- Shuts the ballast of a pool cleaner into a pod on its bumper strap, for good and watertight.
- Datum: the pod's centre, z along it, y away from the seam.
- Strap: HDPE, 16 × 5.2 mm, with half of an egg-shaped pod, 32 mm across and 92 mm long. Its seam is flat at y 0 as far as z ±41.5, then slopes outward at 45° through the strap's edge.
- Ballast: round steel bar, 22 × 50 mm, 0.15 kg. It must not rattle much.
- Loads: knocks on pool steps, and water 3 m deep.
- Outside: flush with the strap, no edges to catch on.
- One for each cleaner, 30,000 a year.

HDPE can't be cemented reliably, so the cap is HDPE too and is hot-plate welded to the strap. That asks for a closed land all round. The wall is 2.4 mm at the middle, and the hollow ends at z ±39, which leaves 2.5 mm at the tips. There the seam follows the strap's 45° slope, so the cap ends in scarfs and not in thin feathers.

The cap is moulded with the stock that the weld melts away. At their welded size, with 0.6 mm melted off each half, the two would have to close 1.2 mm too far, and the saddles would meet the bar first. So the cap's land, scarfs too, stands 0.6 mm past the seam, toward the strap. The strap's designer is asked to raise the strap's land as much toward the cap.

The hot plate needs a window for the bar, which stands out of the strap's half. At 23 × 52 mm it clears the bar by over 0.3 mm all round. Stock inside the window would stay cold and hold the halves apart, so there the cap stands 0.6 mm back from the seam, and the strap's designer is asked for the same. This trims the inner edge of the saddles' ends, and leaves the land 1.65 mm wide at the window's corners, still closed all round.

Two saddles at z ±18 hold the bar with 0.1 mm of room. Lengthwise the hollow does the work: it narrows to the bar's 11 mm radius at about z ±25.6, so the 50 mm bar can slide only 0.6 mm either way.

Outside, the cap completes the egg and the strap's edge, once the bead that the weld squeezes out is trimmed flush. It parts at the weld land; the core forms the hollow, the saddles and both scarfs, without slides. The stock's sides are undercut by 0.03 mm at most, which HDPE springs over.

The part in CadQuery (millimetres):

```python
"""Pod cap. The far half of the weight pod"""

import math
import cadquery as cq

COLLAR_AT, COLLAR_PITCH, COLLAR_RIB_T = 514, 9.5, 3.5
COLLAR_HALF = COLLAR_PITCH + COLLAR_RIB_T / 2
COLLAR_EYE = 49.5
STRAP_SECTION = (16, 5.2)
STRAP_FOOT = (45, 84)
STRAP_TOP = (COLLAR_EYE, COLLAR_AT - COLLAR_HALF)
STRAP_BENDS = [((STRAP_FOOT[0], 98), 12), ((131, 98), 48), ((119, 246), 100), ((105, 310), 300), ((90, 472), 18), ((COLLAR_EYE, 479), 20)]
POD_AT, POD_HALF, POD_R, POD_WALL = 192, 46, 16, 2.4
POD_CAP_HALF, POD_ROOM_HALF, POD_SCARF, SADDLE_AT = 41.5, 39, 45, 18
BALLAST_D = 22
WELD_STOCK = 0.6  # melts off each half
PLATE_WINDOW = (23, 52)  # the hot plate's window for the ballast: across, along


def tan(angle):
    return math.tan(math.radians(angle))


def way(slope):
    """The direction in the xz plane that rises at this angle."""
    return cq.Vector(math.cos(math.radians(slope)), 0, math.sin(math.radians(slope)))


def square_to(origin, slope):
    """The plane through origin whose normal rises at this angle."""
    return cq.Plane(origin=origin, xDir=way(slope - 90), normal=way(slope))


POD_RUN = cq.Vector(STRAP_BENDS[2][0]) - cq.Vector(STRAP_BENDS[1][0])
POD = square_to((STRAP_BENDS[1][0][0] + POD_RUN.x / POD_RUN.y * (POD_AT - STRAP_BENDS[1][0][1]), 0, POD_AT), math.degrees(math.atan2(POD_RUN.y, POD_RUN.x)))


def turned(points):
    """A solid of revolution about z from (radius, height) points."""
    return cq.Workplane("XZ").polyline(points).close().revolve(360, (0, 0, 0), (0, 1, 0))


def strip_section(width, thick):
    """The strap's section: slightly crowned, with round edges. Its width lies along y."""
    edge = thick / 2 - width / 2 * tan(2)
    points = [(thick / 2, 0), (edge, width / 2), (-edge, width / 2), (-thick / 2, 0), (-edge, -width / 2), (edge, -width / 2)]
    return cq.Sketch().polygon(points + points[:1]).vertices("<Y or >Y").fillet(2).reset()


def bent_line(start, bends, end):
    """Straights and arcs in the xz plane; bends are (corner, radius)."""
    points = [cq.Vector(p) for p in (start, *[corner for corner, _ in bends], end)]
    line = cq.Workplane("XZ").moveTo(*start)
    for before, corner, after, (_, radius) in zip(points, points[1:], points[2:], bends):
        back, onward = (before - corner).normalized(), (after - corner).normalized()
        reach = radius / math.tan(back.getAngle(onward) / 2)
        arc_start, arc_end = corner + back * reach, corner + onward * reach
        line = line.lineTo(arc_start.x, arc_start.y).tangentArcPoint((arc_end.x, arc_end.y), relative=False)
    return line.lineTo(*end).wire()


def egg(radius, half):
    """An ellipsoid about z."""
    return (
        cq.Workplane("XZ")
        .ellipseArc(radius, half, -90, 90, startAtCurrent=False)
        .close()
        .revolve(360, (0, 0, 0), (0, 1, 0))
        .rotate((0, 0, 0), (0, 0, 1), 30)
    )


def pod_room():
    """The room for the ballast, with two saddles; it ends short of the cap's tips, so that the weld's land runs all round."""
    room = egg(POD_R - POD_WALL, POD_HALF - POD_WALL)
    r = BALLAST_D / 2 + 0.1
    for z in (SADDLE_AT, -SADDLE_AT):
        room = room.cut(turned([(r, z - 0.6), (POD_R, z - 1.2), (POD_R, z + 1.2), (r, z + 0.6)]))
    return room.intersect(cq.Workplane("XZ").rect(3 * POD_R, 2 * POD_ROOM_HALF).extrude(POD_R, both=True, taper=3))


def pod_span(far=POD_R + 1):
    """What lies beyond the pod's seam: this is flat along the pod, and rises through the strap in a scarf at each tip."""
    ends = [(y, POD_CAP_HALF + y / tan(POD_SCARF)) for y in (0, far)]
    return cq.Workplane("YZ").polyline([*ends[::-1], *[(y, -z) for y, z in ends]]).close().extrude(far, both=True)


def strap_with_pod():
    """The strap's bow and the whole weight pod, solid, in the pod's frame."""
    strap = (
        cq.Workplane("XY", origin=(STRAP_FOOT[0], 0, STRAP_FOOT[1]))
        .placeSketch(strip_section(*STRAP_SECTION))
        .sweep(bent_line(STRAP_FOOT, STRAP_BENDS, STRAP_TOP))
    )
    return cq.Workplane(obj=strap.val().moved(cq.Location(POD).inverse)).union(egg(POD_R, POD_HALF))


cap = (
    strap_with_pod()
    # the land is moulded past the seam, for the weld to melt
    .intersect(pod_span().translate((0, -WELD_STOCK, 0)))
    .cut(pod_room())
    # inside the plate's window nothing melts, so there the cap stands back from the seam
    .cut(cq.Workplane("XY").box(PLATE_WINDOW[0], 2 * WELD_STOCK, PLATE_WINDOW[1]))
)

result = cap
```
